Design the trigger of a mouse trap: it carries the bait in a tunnel and holds down a spring-loaded wire above it until an animal pulls the bait toward the entrance. All positions are from its pivot, a 2 mm rod lying across the trap.

The wood's top is 1.7 mm below the pivot. A slot 4 mm wide, reaching 9 mm ahead and 9 mm behind, leads down into the tunnel, whose roof is 14.7 mm and floor 64.7 mm below. The entrance is 62 mm ahead and the closed end 23 mm behind. The held wire comes from the front. Its flat tip ends 3 mm ahead of the pivot and 22 mm above it, and pushes up with 4.5 N.

A pull of at most 0.7 N must release it, and it must hold even when greasy. For baiting, the bait should come within 40 mm of the entrance. 60,000 are needed a year.

One bent wire can be catch, pivot and bait holder. I take 1.5 mm low-carbon wire, half-hard and coppered, because it must make a tight loop.

The catch is 10 mm long, 23.3 mm above the pivot and square to its arm. With the hook leaning 6° forward, the push passes about 1 mm from the pivot, so a friction of about 0.05 holds it. At 0.3, with the spike's point 46 mm below the pivot, release takes (0.3 × 23 − 1) × 4.5 / 46 = 0.58 N.

A loop of one turn, 2.5 mm inside, runs freely on the rod. It is 3.1 mm wide, so the 4 mm slot keeps it in line.

The lower arm is raked 10° rearward and reaches 53 mm below the pivot. It clears the tunnel's floor by at least 11 mm at any lean. The pointed spike, some 10 mm long, rises toward the entrance; whether the bait stays on it under a pull is to be tested. Rocked rearward to the slot's end, it comes to about 32 mm from the entrance.

The model, in FreeCAD:

```python
"""Bait hook."""

import FreeCAD as App
import Part
from FreeCAD import Vector
from math import cos, hypot, radians, sin, tan

HOOK_D, HOOK_BEND_R = 1.5, 2
HOOK_ARM = 23.3
CATCH_L = 10
LOOP_R, LOOP_PITCH = 2, 1.6
KNEE, BAIT_ARM, BAIT_RAKE = 4, 54, 10
SPIKE_L, SPIKE_RISE, SPIKE_POINT = 15, 50, 0.5  # it points up and toward the entrance


def slant(length, angle):
    """A step in the side plane, rising at an angle from +x."""
    return Vector(length * cos(radians(angle)), 0, length * sin(radians(angle)))


def bend(before, corner, after, radius):
    """Start, middle and end of the arc that rounds a corner."""
    u, v = (before - corner).normalize(), (after - corner).normalize()
    half = u.getAngle(v) / 2
    setback = radius / tan(half)
    middle = corner + (u + v).normalize() * (radius / sin(half) - radius)
    return corner + u * setback, middle, corner + v * setback


upper, lower = Vector(-LOOP_R, LOOP_PITCH / 2, 0), Vector(-LOOP_R, -LOOP_PITCH / 2, 0)
head, knee = upper + Vector(0, 0, HOOK_ARM), lower - Vector(0, 0, KNEE)
foot = knee - slant(BAIT_ARM, 90 - BAIT_RAKE)
catch = head + Vector(CATCH_L, 0, 0)
tip = foot + slant(SPIKE_L, SPIKE_RISE)


def hook_path():
    """Catch, upper arm, one turn round the pivot, lower arm and bait spike."""
    head_bend = bend(catch, head, upper, HOOK_BEND_R)
    knee_bend = bend(lower, knee, foot, HOOK_BEND_R)
    foot_bend = bend(knee, foot, tip, HOOK_BEND_R)
    front = Vector(LOOP_R, 0, 0)
    coil_r = hypot(LOOP_R, LOOP_PITCH / 4)
    curves = [
        Part.LineSegment(catch, head_bend[0]),
        Part.Arc(*head_bend),
        Part.LineSegment(head_bend[2], upper),
        Part.Arc(upper, Vector(0, LOOP_PITCH / 4, -coil_r), front),
        Part.Arc(front, Vector(0, -LOOP_PITCH / 4, coil_r), lower),
        Part.LineSegment(lower, knee_bend[0]),
        Part.Arc(*knee_bend),
        Part.LineSegment(knee_bend[2], foot_bend[0]),
        Part.Arc(*foot_bend),
        Part.LineSegment(foot_bend[2], tip),
    ]
    return Part.Wire([curve.toShape() for curve in curves])


path = hook_path()
profile = Part.Wire([Part.makeCircle(HOOK_D / 2, catch, Vector(-1, 0, 0))])
hook = path.makePipeShell([profile], True, False, 1)
tip_face = min(hook.Faces, key=lambda face: (face.CenterOfMass - tip).Length)
hook = hook.makeChamfer(SPIKE_POINT, tip_face.Edges)

result = hook
Part.show(result)
```
